A motor's terminal box needs its lid. The box's mouth is vertical and 234 mm square outside; the opening is 200 mm square with 46 mm corners. Four 5/16-18 holes lie on a 192 mm square about its centre, tapped 21 mm deep. A rubber gasket of the same outline closes to 1.6 mm. The live studs end 6 mm inside the mouth, and cores 7.5 mm thick must bend over them, for which I want at least 20 mm of free depth beyond the mouth.

It hangs outdoors, gets hosed, and gets knocked by tools. No earth wire runs to it, yet it must be earthed if it is metal. Plan for 500 a year from our own foundry.

Knocks and our own foundry settle the material: grey iron, sand cast, painted. The lid is a shallow dome 32 mm high with 4° of draft, so it leaves the sand easily. Inside it is 26 mm deep, which gives the cores their room. The top is 6 mm thick.

A 7 mm flange matches the box's 234 mm rim. The cavity repeats the opening's 46 mm corners, so the gasket is backed all round and each corner keeps a solid column of iron for its screw.

The screws pass through these columns. Each 9 mm hole has a seat 16 mm across, faced 1 mm deep and kept free of paint. A toothed washer bites there, and the screw carries the earth connection to the box. Screws 50.8 mm long then reach about 16 mm into the box's threads. A raised panel of 110 x 80 mm stands 5 mm proud on the front.

CAD program (FreeCAD, mm):

```python
"""Box lid."""

import math

import FreeCAD as App
import Part
from FreeCAD import Vector

TAPER = 1.5
PAD_H = 1
BLEND = 3
UNC_5_16 = dict(d=7.938, pitch=1.411, drill=6.6, clear=9, flats=12.7, head=5.2, washer=(8.2, 14.8, 2))
BOX_SIDE = 212
BOX_RIM = 234
BOX_RIM_T = 7
LID_SIDE = 220
LID_H = 32
BOX_T, BOX_CORNER, LID_PITCH, PANEL = 6, 46, 192, (110, 80, 5)
BOX_INSIDE, RIM_CORNER = BOX_SIDE - 2 * BOX_T, 18


def block(length, width, corner, height, taper=TAPER):
    """A drafted block with round corners, on z = 0."""
    inset = height * math.tan(math.radians(taper))
    x, y = length / 2, width / 2
    cx, cy = x - corner, y - corner
    along_x = Part.Face(Part.makePolygon([
        Vector(-x, -cy, 0),
        Vector(x, -cy, 0),
        Vector(x - inset, -cy, height),
        Vector(inset - x, -cy, height),
        Vector(-x, -cy, 0),
    ])).extrude(Vector(0, 2 * cy, 0))
    along_y = Part.Face(Part.makePolygon([
        Vector(-cx, -y, 0),
        Vector(-cx, y, 0),
        Vector(-cx, y - inset, height),
        Vector(-cx, inset - y, height),
        Vector(-cx, -y, 0),
    ])).extrude(Vector(2 * cx, 0, 0))
    quarter = Part.makeCone(corner, corner - inset, height, Vector(0, 0, 0), Vector(0, 0, 1), 90)
    corners = [
        quarter.rotated(Vector(0, 0, 0), Vector(0, 0, 1), angle).translated(Vector(px, py, 0))
        for angle, px, py in ((0, cx, cy), (90, -cx, cy), (180, -cx, -cy), (270, cx, -cy))
    ]
    return along_x.multiFuse([along_y] + corners).removeSplitter().Solids[0]


def around(shape, length, width, z):
    """Selects the edges at height z that lie within length x width."""
    x, y = length / 2 + 0.5, width / 2 + 0.5
    box = App.BoundBox(-x, -y, z - 0.5, x, y, z + 0.5)
    return [edge for edge in shape.Edges if box.isInside(edge.BoundBox)]


def lid_body():
    rim = block(BOX_RIM, BOX_RIM, RIM_CORNER, BOX_RIM_T)
    panel = block(*PANEL[:2], 6, PANEL[2] + 1).translated(Vector(0, 0, LID_H - 1))
    inside = block(BOX_INSIDE, BOX_INSIDE, BOX_CORNER, LID_H - BOX_T, 4)
    inside = inside.makeFillet(4, around(inside, BOX_INSIDE, BOX_INSIDE, LID_H - BOX_T))
    body = block(LID_SIDE, LID_SIDE, 14, LID_H, 4)
    body = body.makeFillet(6, around(body, LID_SIDE, LID_SIDE, LID_H))
    body = body.multiFuse([rim, panel]).removeSplitter().Solids[0]
    body = body.makeFillet(
        BLEND,
        around(body, LID_SIDE, LID_SIDE, BOX_RIM_T) + around(body, *PANEL[:2], LID_H),
    )
    return body.cut(inside)


holes = []
for x in (-LID_PITCH / 2, LID_PITCH / 2):
    for y in (-LID_PITCH / 2, LID_PITCH / 2):
        holes.append(Part.makeCylinder(UNC_5_16["clear"] / 2, LID_H, Vector(x, y, 0)))
        holes.append(Part.makeCylinder(8, PAD_H, Vector(x, y, LID_H - PAD_H)))

result = lid_body().cut(holes)
Part.show(result)
```
